Two status lamps on a drone's circuit board shine upward, but their light must leave through the front wall. Take the middle of the wall's window as the datum, on the inner face. The window is 1.9 x 4.1 mm, upright, in an ABS wall 0.95 mm thick, which leans inward by 0.6 degrees toward its top. The lamps sit 2.4 mm behind that face and 0.5 mm to each side of the middle, on a board whose top is 2.7 mm below it and whose edge is 1.1 mm behind the wall. The part is fitted from inside and must not be pushed out or in by a finger. A drone has two such windows, which makes 100,000 parts a year.

Light has to turn through a right angle, so the part is a clear block with a 45 degree face above the lamps. In polycarbonate, light is totally reflected beyond about 39 degrees, so the face needs no mirror coating. Injection moulding gives the face its polish straight from the tool.

The front is 1.7 x 3.9 mm, 0.1 mm clear in the window, and ends just under 0.2 mm below the wall's outer face, out of reach of scratches. Of this, 0.03 mm comes from the wall's lean: the upright collar meets the wall at its top edge, and the cement fills the thin wedge below. Behind the wall a collar, 0.7 mm wider all round, stops it from coming out and gives the cement an area to hold on. It is 0.8 mm thick and so stays in front of the board's edge.

The tail reaches 3.7 mm back, past the lamps, and its underside lies 0.75 mm above the board. It tapers by 1 degree to leave the mould.

The model, in CadQuery:

```python
"""Light guide. The origin is the middle of the window, at the collar's front face; y points up and z out through the wall."""

import cadquery as cq

WALL = 0.95
POST_DRAFT = 1
BEZEL_SUNK = 0.15
BEZEL_FACE = WALL - BEZEL_SUNK
GUIDE_W = 1.7
GUIDE_H = 3.9
GUIDE_R = 0.3
GUIDE_LAP, GUIDE_COLLAR_T, GUIDE_TAIL, GUIDE_HEEL = 0.7, 0.8, 3.7, 1


def make_light_guide():
    outline = cq.Sketch().rect(GUIDE_W, GUIDE_H).vertices().fillet(GUIDE_R).reset()
    collar_outline = (
        cq.Sketch()
        .rect(GUIDE_W + 2 * GUIDE_LAP, GUIDE_H + 2 * GUIDE_LAP)
        .vertices()
        .fillet(GUIDE_R + GUIDE_LAP)
        .reset()
    )

    # window, collar, tail
    window = cq.Workplane("XY").placeSketch(outline).extrude(BEZEL_FACE)
    collar = cq.Workplane("XY").placeSketch(collar_outline).extrude(-GUIDE_COLLAR_T)
    tail = cq.Workplane("XY").placeSketch(outline).extrude(-GUIDE_TAIL, taper=POST_DRAFT)

    # mirror face over the lamps
    heel, rise = GUIDE_HEEL - GUIDE_H / 2, GUIDE_TAIL - GUIDE_COLLAR_T
    mirror = (
        cq.Workplane("YZ")
        .polyline([(heel, -GUIDE_TAIL), (heel + rise, -GUIDE_TAIL), (heel + rise, -GUIDE_COLLAR_T)])
        .close()
        .extrude(GUIDE_W, both=True)
    )
    return window.union(collar).union(tail).cut(mirror)


result = make_light_guide()
```
